This part stands across the inside of a hollow welded gantry beam and keeps its section square.

- The room inside the beam is 470 mm wide and 420 mm high; the datum is its centre.
- The walls are 15 mm steel. One side wall is fitted last, so the part can be reached for joining on three edges only.
- Cables with their plugs already fitted must pass along the beam; they have come through openings of 112 x 65 mm.
- At one of the four places a 3 mm rope also crosses, 45 mm below the centre.
- The beam carries 750 N m of torsion from a hanging robot.
- 240 are needed a year.

The rib only has to stop the box from leaning into a diamond; it carries none of the beam's bending. Plain 10 mm S235 is enough, against 15 mm for the walls, and weighs about 14 kg. Its outline is the full 470 x 420 mm room, so it also squares the walls while the beam is being welded.

The plate is laser cut, with one round 160 mm hole at its centre. Anything that fits through a 112 x 65 mm opening has a diagonal of 130 mm or less, so plugs pass in any position. The rope, 45 mm below the centre, still clears the edge by more than 20 mm. That lets all four ribs be the same piece.

The hole leaves 130 mm of plate above and below and 155 mm at the sides, a closed frame round the opening. Welds on three edges hold it; the last wall simply closes over the fourth.

The part in OpenSCAD (millimetres):

```openscad
// Beam rib.

$fn = 96;

PORTAL_H = 2800;
PORTAL_D = 500;
CLEAR_H = 2350;
WALL = 15;
RIB = 10;
DUCT_D = 160;
INNER_D = PORTAL_D - 2 * WALL;

eps = 0.01;

// A cut plate round its middle, on z = 0, with a hole of diameter d.
module plate(length, width, thick, d) {
    difference() {
        translate([-length / 2, -width / 2, 0])
            cube([length, width, thick]);
        translate([0, 0, -eps])
            cylinder(d = d, h = thick + 2 * eps);
    }
}

plate(INNER_D, PORTAL_H - CLEAR_H - 2 * WALL, RIB, DUCT_D);
```
